Design the body of a palm-sized ducted quadcopter, 1,000 a year, which stands on the floor at z = 0 and keeps fingers off its propellers from the side. Motors hang at x, y = ±30.05 mm against faces at z = 16, on M2 screws on a 9 mm circle around a raised 5 mm bearing flange; a metal plate lies above at z = 18, the 50.8 mm propellers turn between z = 2 and 5, and three 1.15 mm leads run inward from each motor. Control boards stand at z = 9 on four M2 thread-forming screws, 18.4 mm from the centre along x and y, with a USB socket below near y = -5.5 and a 10 mm receiver taped underneath at y = 8.5; each motor lifts with 1.5 N, and a hard landing loads its mount with 3 N downward.

Four guards, their motor seats and the board posts have to keep their places, so I make them one PA6 moulding. The guards are 8 mm high with a 53.8 mm bore, which leaves 1.5 mm at the blade tips. Their 1.4 mm wall thins downward by 0.75° of draft a side from the parting line at the top edge.

Each 2 mm seat stands on three pairs of struts. A bar is 1.4 mm wide and about 2 mm deep; 3 N over six bars with a 20.4 mm lever gives about 11 MPa. The bars of a pair are 5 mm apart, so the inward pair leaves a 3.6 mm slot for the leads side by side.

A 1.2 mm web joins the guards in the middle, carries the 4.4 mm posts and the receiver, and has a 17 x 16 mm window for the USB socket. U-shaped bridges tie neighbouring guards at their outer sides and flex a little in a bump. Two slotted nubs end the front bridge.

The part in CadQuery (millimetres):

```python
"""Frame."""

import math
import cadquery as cq

DIAGONAL = 85
HALF = DIAGONAL / 2 / math.sqrt(2)
CORNERS = [(-1, 1), (-1, -1), (1, -1), (1, 1)]  # rotors 1 to 4: rear right, front right, front left, rear left
AXES = [(sx * HALF, sy * HALF) for sx, sy in CORNERS]
M2_CLEAR = 2.2
M2_PILOT = 1.6
GUARD_BORE, GUARD_WALL, GUARD_H, DRAFT = 53.8, 1.4, 8, 0.75
GUARD_RI = GUARD_BORE / 2
GUARD_RO = GUARD_RI + GUARD_WALL
SEAT_D, SEAT_T, SEAT_TOP, SEAT_HOLE = 13, 2, 18, 5.2
MOTOR_PCD = 9  # 11xx motor face: 4 x M2 on a 9 mm circle
STRUT_W, STRUT_DEPTH, STRUT_PITCH, KNEE_R, KNEE_FILLET, FOOT_FILLET, ROOT_R = 1.4, 2, 5, 8.5, 5, 3, 0.5
BRIDGE_WALL, BRIDGE_H, END_BRIDGE_R, SIDE_BRIDGE_R = 1.2, 5, 8.5, 5  # the rear bridge repeats the front one
NUB_X, NUB_Y, NUB_L, NUB_SLOT = 9, 53, 4.6, 1.2
WEB_R, WEB_T, USB_WINDOW, USB_Y = 21, 1.2, (17, 16), -5.5  # centre web
STACK_PITCH = 26  # whoop board pattern: 26 x 26, turned 45 degrees
POST_R = STACK_PITCH / math.sqrt(2)
POST_D, POST_FOOT, POST_TOP = 4.4, 3.5, 9  # the posts end 1 over the web; rubber grommets hold the flight controller 0.8 higher


def lean(height):
    """What the frame's draft takes off a wall over this height."""
    return height * math.tan(math.radians(DRAFT))


def turned(points, arc=360):
    """The solid of an outline of (radius, z) points."""
    return cq.Workplane("XZ").polyline(points).close().revolve(arc, (0, 0, 0), (0, 1, 0))


def drafted_wall(r, wall, height, arc=360):
    low, less = GUARD_H - height, lean(height)
    return turned([(r + less, low), (r + wall - less, low), (r + wall, GUARD_H), (r, GUARD_H)], arc)


def make_strut(depth, start):
    """A strut along +x from radius start to the guard, depth deep under its top."""
    end, foot = GUARD_RI + 0.5, GUARD_RI - 0.9
    top = [(start, SEAT_TOP), (KNEE_R, SEAT_TOP), (foot, GUARD_H), (end, GUARD_H)]
    under = [(end, GUARD_H - depth - 1.2), (KNEE_R - 0.6, SEAT_TOP - depth), (start, SEAT_TOP - depth)]
    return (
        cq.Workplane("XZ")
        .polyline(top + under)
        .close()
        .extrude(STRUT_W / 2, both=True)
        .edges("|Y")
        .edges(cq.selectors.BoxSelector((KNEE_R - 1, -1, SEAT_TOP - depth - 1), (KNEE_R + 1, 1, SEAT_TOP + 1)))
        .fillet(KNEE_FILLET)
        .edges("|Y")
        .edges(cq.selectors.BoxSelector((foot - 0.1, -1, GUARD_H - 0.1), (foot + 0.1, 1, GUARD_H + 0.1)))
        .fillet(FOOT_FILLET)
    )


def bridge(r):
    """A U between two guards: its centre's distance from the middle, and the wall about that centre, open to -y."""
    reach = math.sqrt((GUARD_RO + r - 0.2) ** 2 - HALF**2)
    start = math.degrees(math.atan2(reach, HALF))
    wall = drafted_wall(r, BRIDGE_WALL, BRIDGE_H, 180 - 2 * start)
    return HALF + reach, wall.rotate((0, 0, 0), (0, 0, 1), start)


def nub_outline(z):
    """The outline of the slotted nub on the +x side at height z."""
    less = lean(GUARD_H - z)
    left, front = NUB_X + less, -NUB_Y + less
    slot_front, slot_back = NUB_SLOT - NUB_Y - less, 2 * NUB_SLOT - NUB_Y + less
    slot_end = NUB_X + NUB_SLOT + less
    points = [
        (left, front),
        (NUB_X + NUB_L + 0.8, front),
        (left, NUB_L - NUB_Y),
        (left, slot_back),
        (slot_end, slot_back),
        (slot_end, slot_front),
        (left, slot_front),
    ]
    return cq.Wire.makePolygon([cq.Vector(x, y, z) for x, y in points], close=True)


strut = make_strut(STRUT_DEPTH, SEAT_D / 2 - 1)

# three slotted struts, the first along +x
spider = cq.Workplane("XY")
for turn in (0, 120, 240):
    for y in (-STRUT_PITCH / 2, STRUT_PITCH / 2):
        spider = spider.add(strut.translate((0, y, 0)).rotate((0, 0, 0), (0, 0, 1), turn))
spider = spider.combine()
seat = (
    cq.Workplane("XY", origin=(0, 0, SEAT_TOP - SEAT_T))
    .circle(SEAT_D / 2)
    .extrude(SEAT_T)
    .rotate((0, 0, 0), (0, 0, 1), math.degrees(math.asin(STRUT_PITCH / SEAT_D)))  # its seam lies inside a strut
)
spider = (
    spider.union(seat)
    .edges("|Z")
    .filter(lambda e: e.Center().z > SEAT_TOP - SEAT_T)
    .fillet(ROOT_R)
)

guard = drafted_wall(GUARD_RI, GUARD_WALL, GUARD_H)
post = turned([(0, POST_FOOT), (POST_D / 2 - lean(GUARD_H - POST_FOOT), POST_FOOT), (POST_D / 2, GUARD_H), (POST_D / 2, POST_TOP), (0, POST_TOP)])

# centre web
window = (
    cq.Workplane("XY", origin=(0, USB_Y, GUARD_H - WEB_T))
    .rect(*USB_WINDOW)
    .extrude(WEB_T)
    .edges("|Z")
    .fillet(5)
)
frame = cq.Workplane("XY", origin=(0, 0, GUARD_H - WEB_T)).circle(WEB_R).extrude(WEB_T).cut(window)

for turn, r in ((0, END_BRIDGE_R), (90, SIDE_BRIDGE_R), (180, END_BRIDGE_R), (270, SIDE_BRIDGE_R)):
    distance, wall = bridge(r)
    frame = frame.union(wall.translate((0, -distance, 0)).rotate((0, 0, 0), (0, 0, 1), turn))

# slotted nubs at the ends of the front bridge
nub = cq.Workplane(obj=cq.Solid.makeLoft([nub_outline(GUARD_H), nub_outline(0)]))
frame = frame.union(nub).union(nub.mirror("YZ"))

frame = frame.cut(cq.Workplane("XY").pushPoints(AXES).circle(GUARD_RI + GUARD_WALL / 3).extrude(GUARD_H))
for x, y in AXES:
    frame = frame.union(guard.translate((x, y, 0)))
for x, y in AXES:
    inward = math.degrees(math.atan2(-y, -x))
    frame = frame.union(spider.rotate((0, 0, 0), (0, 0, 1), inward).translate((x, y, 0)))

posts = [(POST_R, 0), (0, POST_R), (-POST_R, 0), (0, -POST_R)]
for x, y in posts:
    frame = frame.union(post.translate((x, y, 0)))
frame = frame.cut(cq.Workplane("XY").pushPoints(posts).circle(M2_PILOT / 2).extrude(POST_TOP))

bolt_r = MOTOR_PCD / 2
bolts = [(x + dx, y + dy) for x, y in AXES for dx, dy in ((bolt_r, 0), (0, bolt_r), (-bolt_r, 0), (0, -bolt_r))]
seat_top = cq.Workplane("XY", origin=(0, 0, SEAT_TOP))
frame = frame.cut(seat_top.pushPoints(AXES).circle(SEAT_HOLE / 2).extrude(-SEAT_T))
frame = frame.cut(
    cq.Workplane("XY", origin=(0, 0, SEAT_TOP)).pushPoints(bolts).circle(M2_CLEAR / 2).extrude(-SEAT_T)
)

result = frame
```
